Between a robot's upper arm and its elbow, a cover is wanted over a screwed joint and a 4 mm cable, 400 a year. Heights count down the arm's axis from the shoulder-side motor face: a 64 mm tube, with cooling slots that end at 57 mm, stops at 79 mm on a flange of the same diameter, which has four M3 threads at 82 mm, at 45° to straight ahead, and from 106 mm down comes the elbow's bracket, 34 mm wide from front to back. The forearm folds up in front by 120°, while the cable dives into the tube's inboard side just below the slots and comes out backward at about 105 mm, 25 mm inboard of the axis.

The sleeve slides over the tube, so it is a 2 mm wall with a 64.5 mm bore. It starts at 62 mm, below the cooling slots, and four M3 screws hold it to the flange.

Further down it has to make way for three things. Below 105.5 mm everything ahead of 17.5 mm behind the axis is cut off for the bracket, so only a tongue is left at the back, curving inward. The front edge is cut at a slant for the folded forearm. At the sides, a notch in the top edge lets the cable into the tube, and an opening lower down lets it out; both are on each side, so one shape serves both arms.

With a curved tongue and openings across every direction of pull, it would need a costly mould. PA12 printing makes it in one piece and gives a tough wall for an arm that hits the ground.

CAD program (CadQuery, mm):

```python
"""Arm sleeve."""

import math
import cadquery as cq

SADDLE = 47  # an output face to the next axis, at neck, shoulder and elbow
TWIST_DROP = 54
UPPER_ARM = 207
CLEAR = {2: 2.4, 2.5: 2.9, 3: 3.4, 4: 4.5, 5: 5.5, 6: 6.6}
SPOT = {2: 4.5, 2.5: 5.5, 3: 6.2, 4: 8, 5: 10}  # counterbores
TUBE_END = -79
POST_FLANGE = 6
SLEEVE_D, SLEEVE_TOP = 68.5, -62


def radial(r, degrees, z):
    """A plane on a barrel, whose z points outward."""
    a = math.radians(degrees)
    x, y = math.cos(a), math.sin(a)
    return cq.Plane(origin=(r * x, r * y, z), xDir=(0, 0, 1), normal=(x, y, 0))


def oblong(dx, dy, dz, radius):
    """A block along y with rounded corners."""
    return cq.Workplane("XY").box(dx, dy, dz).edges("|Y").fillet(radius)


POST_END = TWIST_DROP - UPPER_ARM + SADDLE

r, knee, end = SLEEVE_D / 2, POST_END + 14, POST_END - 16

profile = (
    cq.Sketch()
    .polygon([
        (r - 2, SLEEVE_TOP),
        (r, SLEEVE_TOP),
        (r, knee),
        (r - 8, end),
        (r - 10, end),
        (r - 2, knee),
        (r - 2, SLEEVE_TOP),
    ])
)
for x, z, radius in ((r, SLEEVE_TOP, 1.5), (r, knee, 30), (r - 2, knee, 28)):
    profile = profile.vertices(cq.selectors.NearestToPointSelector((x, z, 0))).fillet(radius).reset()

sleeve = cq.Workplane("XZ").placeSketch(profile).revolve(360, (0, 0, 0), (0, 1, 0))
sleeve = sleeve.cut(
    cq.Workplane("XY").box(57.5, 80, 17.5, centered=False).translate((-17.5, -40, end - 1))
)
for k in (-1, 1):
    sleeve = sleeve.cut(oblong(18, 24, 40, 4).translate((-17, k * 28, POST_END - 9)))  # the elbow's cable takes the inner one

# room for the bent forearm
sleeve = sleeve.cut(
    cq.Workplane("XZ")
    .polyline([(20, POST_END - 1.5), (44, POST_END + 12.5), (44, POST_END - 1.5)])
    .close()
    .extrude(40, both=True)
)
sleeve = sleeve.cut(oblong(8, 2 * r, 10, 3).translate((0, 0, SLEEVE_TOP)))  # where the elbow's cable dives into the tube

for a in (45, 135, 225, 315):
    screw = (
        cq.Workplane(radial(r, a, TUBE_END - POST_FLANGE / 2))
        .circle(SPOT[3] / 2)
        .extrude(-0.5)
        .circle(CLEAR[3] / 2)
        .extrude(-3)
    )
    sleeve = sleeve.cut(screw)

result = sleeve
```
